- Makes a glowing line round the front half of a robot's body, lit from inside by a self-adhesive LED strip 2.7 mm high and 1.4 mm thick.
- It lies in a level slot 3 mm high, between the shells below and a ledge above. The ledge reaches 9 mm in from the skin, and 10 mm at the two rounded front corners, and must cover the LEDs too.
- Skin at this height, from the body's centre: |x/82.7|^2.95 + |y/89|^2.95 = 1 (mm, front at -y). The slot ends at y = -19 on both sides.
- Three pins, 2.3 mm across, hang from the ledge at (0, -85) and (±76.2, -35).
- No load but its own weight; the parts around it carry the clamping.
- Any colour of light; dry rooms; 50 a year.

The slot is flat and 3 mm high, so the guide is one piece cut by laser from acrylic sheet sold as 3 mm. No tool is needed. But the slot leaves a full 3 mm sheet no play, and sheet sold as 3 mm can be 0.2 mm or more too thick; the parts around it would then clamp the guide. The guide is therefore 2.8 mm thick, which leaves 0.2 mm of play. Measure the sheet before it is cut, and take only one of 2.7 to 2.9 mm; the play is then 0.1 to 0.3 mm.

The outer edge follows the skin and is the line that shows. The inner edge runs 7 mm further in, 7.8 mm at the rounded corners, and takes the LED strip. The strip's own adhesive is on its back, away from the light, so its lit face is bonded to this edge with a thin film of clear neutral-cure silicone. With the strip's 1.4 mm the total is 8.4 mm, and 9.2 mm at the corners, which stays under the ledge's 9 and 10 mm. Even the thinnest sheet allowed covers the full 2.7 mm height of the strip.

The ends stop at y = -19.2, 0.2 mm short of the slot's. Three 2.9 mm holes sit loosely on the 2.3 mm pins, so a shell slightly warped sideways cannot strain the acrylic. At the front hole 2.5 mm of material is left outside and 1.5 mm inside. The side holes leave 3.2 mm outside but only 1.1 mm inside, the thinnest place; it carries no load, but can crack if the guide is forced onto its pins.

CAD program (FreeCAD, mm):

```python
"""Light guide."""

import math
import FreeCAD as App
import Part
from FreeCAD import Vector

FAR = 130  # past every face of the body
GAP = 0.2  # between the guide and each end of its slot
RING_Z = 191
RING_H = 3  # the slot's height
SHEET = 2.8  # acrylic sold as 3 mm; only 2.7 to 2.9 will do, so that the slot doesn't clamp it
FULL_FRONT, FULL_REAR = 2.95, 3.6  # how square the plan is; 2 is an ellipse
BODY = ((73, 88, 105.3, 100.2), (83, 91, 106, 101), (96, 92.7, 106.2, 101.7), (110, 93, 106, 102), (125, 92.6, 105, 102),
        (141, 91.4, 103, 101.4), (157, 89.6, 100, 100), (172, 87.2, 96.2, 97.8), (184, 84.8, 92.4, 95.2),
        (192.5, 82.7, 89, 92.2), (200, 79.8, 85.3, 87.3), (208, 75.5, 80.2, 79.5))
RING_END, RING_W = -19, 7  # y of the slot's ends; the guide's width at the front and sides
RING_PINS = ((0, -85), (76.2, -35), (-76.2, -35))


def block(xs, ys, zs):
    """A box between two values on each axis."""
    (x0, x1), (y0, y1), (z0, z1) = xs, ys, zs
    return Part.makeBox(x1 - x0, y1 - y0, z1 - z0, Vector(x0, y0, z0))


def posts(d, spots, z0, z1):
    """Upright bosses, or holes."""
    return [Part.makeCylinder(d / 2, z1 - z0, Vector(x, y, z0)) for x, y in spots]


def plan(z, half, front, rear):
    """The body's outline at one height."""
    points = []
    for k in range(32):
        s, c = math.sin(k * math.pi / 16), math.cos(k * math.pi / 16)
        n, reach = (FULL_REAR, rear) if c > 0 else (FULL_FRONT, front)
        r = (abs(s) ** n + abs(c) ** n) ** (-1 / n)
        points.append(Vector(half * r * s, reach * r * c, z))
    curve = Part.BSplineCurve()
    curve.interpolate(Points=points, PeriodicFlag=True, Parameters=[float(k) for k in range(33)])
    return Part.Wire([curve.toShape()])


def slab(at, inset, z0, z1):
    """The body's outline at one height, moved in and drawn out upright."""
    low, high = next((a, b) for a, b in zip(BODY, BODY[1:]) if a[0] <= at <= b[0])
    sizes = [u + (v - u) * (at - low[0]) / (high[0] - low[0]) - inset for u, v in zip(low[1:], high[1:])]
    return Part.Face(plan(z0, *sizes)).extrude(Vector(0, 0, z1 - z0))


def ring(outer, inner, z0, z1):
    """A band round the front of the body, at the light guide's height."""
    at = RING_Z + RING_H / 2
    band = slab(at, outer, z0, z1).cut(slab(at, inner, z0, z1))
    return band.cut(block((-FAR, FAR), (RING_END - GAP, FAR), (z0, z1)))


result = ring(0, RING_W, 0, SHEET)
for pin in posts(2.9, RING_PINS, 0, SHEET):
    result = result.cut(pin)

Part.show(result)
```
